The 400 V cabinet needs a cover that lets people test and reset the breakers but touch no terminal. Origin at the middle of the cabinet's back; z points out.

The cabinet is a folded trough, 250 mm long in x, 310 mm in y and 128 mm deep. Its front and both x ends are open. M4 nuts sit in its front lips at (±90, ±142). Foam, 3 mm thick and squeezed to 2, seals the front and the ends. A wall lies at z = 0.

Two breaker noses, 44 mm high in y, reach z = 134: one 72 mm wide at (72, 62), one 126 mm wide at (45, -72). A hinged clear window goes over each, with M4 screws from behind at ±24 in y and at ±44 or ±71 in x from the nose's middle.

The cabinet is earthed. An M6 earth stud stands on its back at (-80, -7), for a lead to the cover if that is metal.

It sits under a hood, in damp air. 20 a year.

Because the trough is open on three sides, one folded piece should close all three. The lid is a U in 2 mm aluminium 5052: a front of 258 x 310 mm and two flanges 131 mm deep. Its inner faces stand 2 mm off the trough at the front and at both ends, which is the squeezed thickness of the foam. The flanges stop 1 mm short of the wall.

The openings are 74 x 46 and 128 x 46 mm, so each nose fills its opening with a gap of 1 mm all round and no finger reaches a terminal. The noses stand 2 mm proud of the sheet, under the windows.

Four 4.5 mm holes hold the lid and eight hold the windows. The sheet is laser cut in the flat, two bends on the press brake shape it, and an earthing boss is welded in, which suits twenty a year.

Foam and painted screws are no sure path to earth, and without an earth point of its own the lid could be made live by a loose 400 V wire. So an aluminium M6 earthing boss is welded inside the front at (20, -7), between the openings, before the lid is painted, and its thread and contact face are masked; a lead joins it to the stud on the cabinet's back. The boss is 20 mm across, at least 32 mm from either opening, and its stud reaches 16 mm in.

CAD program (CadQuery, mm):

```python
"""Breaker lid. The origin is on the inner face of its front, 130 out from the middle of the cabinet's back; z points out."""

import cadquery as cq

CLEAR = {3: 3.4, 4: 4.5, 5: 5.5, 6: 6.6, 8: 9, 10: 11, 16: 17.5, 20: 21}  # ISO 273 clearance holes
SKIN = 2
BEND_R = 2
FOAM_GAP = 2
LIP = 20
CABINET = (250, 310, 128)
DIN_Y = (62, -72)
LID_Z = CABINET[2] + FOAM_GAP
BREAKER_X = (72, 45)
BREAKER_W = (72, 126)
DIN_NOSE = 44
LID_EARTH = (20, -7)  # between the two openings


def bent_block(width, top, r):
    """A block from the lid's free edges up to a level, rounded along its two upper bends."""
    drop = 1 - LID_Z
    return (
        cq.Workplane("XY", origin=(0, 0, drop))
        .box(width, CABINET[1], top - drop, centered=(True, True, False))
        .edges("|Y and >Z")
        .fillet(r)
    )


def screw_holes(x, y, dx, dy):
    return cq.Workplane("XY", origin=(x, y, 0)).rarray(dx, dy, 2, 2).circle(CLEAR[4] / 2).extrude(SKIN)


def lid():
    inside = CABINET[0] + 2 * FOAM_GAP
    sheet = bent_block(inside + 2 * SKIN, SKIN, BEND_R + SKIN).cut(bent_block(inside, 0, BEND_R))
    return sheet.cut(screw_holes(0, 0, CABINET[0] - 70, CABINET[1] - LIP - 6))


BREAKER_OPENINGS = [(width + 2, DIN_NOSE + 2) for width in BREAKER_W]
WINDOW_SCREWS = [(width + 16, 48) for width in BREAKER_W]


def make_breaker_lid():
    """The breakers are tested and reset under its windows; their noses leave a gap of 1, and no terminal can be touched."""
    p = lid()
    for x, y, opening, screws in zip(BREAKER_X, DIN_Y, BREAKER_OPENINGS, WINDOW_SCREWS):
        window = (
            cq.Workplane("XY", origin=(x, y, 0))
            .box(*opening, SKIN, centered=(True, True, False))
            .edges("|Z")
            .fillet(2)
        )
        p = p.cut(window).cut(screw_holes(x, y, *screws))
    earth = cq.Workplane("XY", origin=(*LID_EARTH, 0))
    p = p.union(earth.circle(20 / 2).extrude(-3))  # earthing boss, welded in before painting
    p = p.union(earth.circle(6 / 2).extrude(-16))  # M6, masked from the paint
    return p


result = make_breaker_lid()
```
